The elbow bracket of a small humanoid is a U of 2 mm sheet, 25 mm wide, and its front and edges should be hidden. Put the datum at the elbow's centre, y backward along the pivot and z up. The ears' inner faces are at y = ±20.5, with ends rounded to 12.5 mm about the pivot, and the web lies from z = 28 to 30. A separate cap closes the rear at y = 22.5 and can carry screws from behind.

The forearm's flat sides are 17.8 mm from the pivot and turn up to 110° toward the web. Above the web turns the upper arm's sleeve, whose lower end is at z = 31.4. The front ear holds a pivot screw that must stay reachable once the cover is off. Knocks are the only load. Forty a year, the same for both arms.

The cover slides on from the front: a plate over the front ear, with two arms running back along the edges of the web. Its pocket leaves 0.2 mm round the sheet and 2.3 mm of material over the ear. Sintered PA12 makes plate and arms in one piece, and taking it off bares the pivot screw. The rear ear's edges, 2 mm wide, stay bare below the arms unless the rear cap hides them: a hoop on this cover couldn't slide past the forearm. The cap's designer is asked for a rim round that ear, 1.8 mm thick and reaching forward to y = 20.7, like the one that this plate has in front. It ends at z = 24.6, 0.2 mm under the arms.

The forearm below and the sleeve, 0.4 mm above, settle the arms' height. They are 6.2 mm high, from z = 24.8 to 31, with lower corners rounded to 3 mm. That leaves 0.4 mm to the forearm's side at 110° and still 1.3 mm of wall round the pilots. If each sintered part strays by 0.2 mm there is nothing to spare, so the control has to stop there. Corners of 1.5 mm would be too tight: the two would overlap by 0.02 mm, and with the same strays the forearm would strike a degree early.

Each arm ends in a 1.7 mm pilot, 9.5 mm deep. Two tapping screws through the rear cap pull cover and cap together, so none show in front.

CAD program (build123d, mm):

```python
"""Elbow cover."""

import math
from collections import namedtuple
from build123d import *

Ear = namedtuple("Ear", "u v r")  # a circle that an outline wraps; (u, v) is a corner and (u, v, r) a rounded one
THICK = 2
PLAY = 0.2  # between a printed piece and what it lies against
PILOT = 1.7
TAPPING_L = 9.5
SPAN = 20.5
YOKE_W = 25
ELBOW_H = 28
COVER_EAR = 14.5
ELBOW_SKIN = 2.5
BAND_SCREW_X = 15.2
ELBOW_BAND_X, ELBOW_BAND_H = 17.4, 6.2  # half width over the arms, and their height: higher ones would stop the elbow short of 110 degrees
X, Y, Z = Vector(1, 0, 0), Vector(0, 1, 0), Vector(0, 0, 1)
CUT = Mode.SUBTRACT


def sin(degrees):
    return math.sin(math.radians(degrees))


def flipped(points):
    return [Ear(-p.u, p.v, p.r) if isinstance(p, Ear) else (-p[0], *p[1:]) for p in points]


def pairs(points):
    return [*points, *flipped(points)]


def anticlockwise(points):
    area = sum(a[0] * b[1] - b[0] * a[1] for a, b in zip(points, [*points[1:], points[0]]))
    return list(points) if area >= 0 else list(points[::-1])


def outline(points):
    """A face of lines and tangent arcs, through corners, rounded corners and ears."""
    points, circles = anticlockwise(points), []
    for before, p, after in zip([points[-1], *points], points, [*points[1:], points[0]]):
        centre, r = Vector(p[0], p[1]), p[2] if len(p) > 2 else 0
        if r and not isinstance(p, Ear):
            a, b = ((Vector(q[0], q[1]) - centre).normalized() for q in (before, after))
            centre, r = centre + (a + b).normalized() * (r / sin(a.get_angle(b) / 2)), math.copysign(r, b.cross(a).Z)
        circles.append((centre, r))
    lines = []
    for (c1, r1), (c2, r2) in zip(circles, [*circles[1:], circles[0]]):
        way, lean = (c2 - c1).normalized(), max(-1, min(1, (r1 - r2) / (c2 - c1).length))
        out = way * lean + way.cross(Z) * math.sqrt(1 - lean ** 2)
        lines.append((c1 + out * r1, c2 + out * r2, Z.cross(out)))
    edges = []
    for (a, b, way), (c, _, _) in zip(lines, [*lines[1:], lines[0]]):
        if (b - a).length > 1e-5:
            edges.append(Edge.make_line(a, b))
        if (c - b).length > 1e-5:
            edges.append(Edge.make_tangent_arc(b, way, c))
    return Face(Wire(edges))


def across(axis, at):
    """The sketch plane at that place and the way its axis points. Across x a sketch is (y, z), across y (x, z), across z (x, y)."""
    plane, way = {"x": (Plane.YZ, X), "y": (Plane.XZ, Y), "z": (Plane.XY, Z)}[axis] if isinstance(axis, str) else (axis, axis.z_dir)
    return plane.offset(at * way.dot(plane.z_dir)), way


def pad(axis, lo, hi, *outlines, mode=Mode.ADD):
    """Extrudes outlines from lo to hi along an axis."""
    plane, way = across(axis, lo)
    extrude([plane * outline(points) for points in outlines], amount=hi - lo, dir=way, mode=mode)


def pocket(axis, lo, hi, *outlines):
    pad(axis, lo, hi, *outlines, mode=CUT)


def boss(axis, lo, hi, d, centres=((0, 0),), mode=Mode.ADD):
    plane, way = across(axis, lo)
    extrude([plane * Face(Wire.make_circle(d / 2, Plane((u, v, 0)))) for u, v in centres], amount=hi - lo, dir=way, mode=mode)


def bore(axis, lo, hi, d, centres=((0, 0),)):
    boss(axis, lo, hi, d, centres, CUT)


def yoke_face(top, band_x, band_h):
    return [(band_x, top, 3), (band_x, top - band_h, 2), (COVER_EAR, top - band_h - 3, 2), Ear(0, 0, COVER_EAR), *flipped([(COVER_EAR, top - band_h - 3, 2), (band_x, top - band_h, 2), (band_x, top, 3)])]


def band_screws(top, band_h):
    return pairs([(BAND_SCREW_X, top - band_h / 2)])


def make_bracket_cover(front, rear, t, skin, top, band_x, band_h):
    """Hides a yoke's front ear and the edges of its web; it slides on from the front."""
    inner = YOKE_W / 2 + PLAY
    with BuildPart() as cover:
        pad("y", front - t - skin, front - PLAY, yoke_face(top, band_x, band_h))
        fillet(cover.faces().sort_by(Axis.Y)[0].edges(), 1.2)
        band = [(inner, top), (band_x, top, 3), (band_x, top - band_h, 3), (inner, top - band_h)]  # the lower corner clears the forearm at 110 degrees
        pad("y", front - PLAY, rear + t, band, flipped(band))
        pocket("y", front - t - PLAY, front, [(inner, top), Ear(0, 0, inner), (-inner, top)])
        bore("y", rear + t - TAPPING_L, rear + t, PILOT, band_screws(top, band_h))
    return cover.part


ELBOW_BAND = (THICK, ELBOW_SKIN, ELBOW_H + THICK + 1, ELBOW_BAND_X, ELBOW_BAND_H)

result = make_bracket_cover(-SPAN, SPAN, *ELBOW_BAND)
```
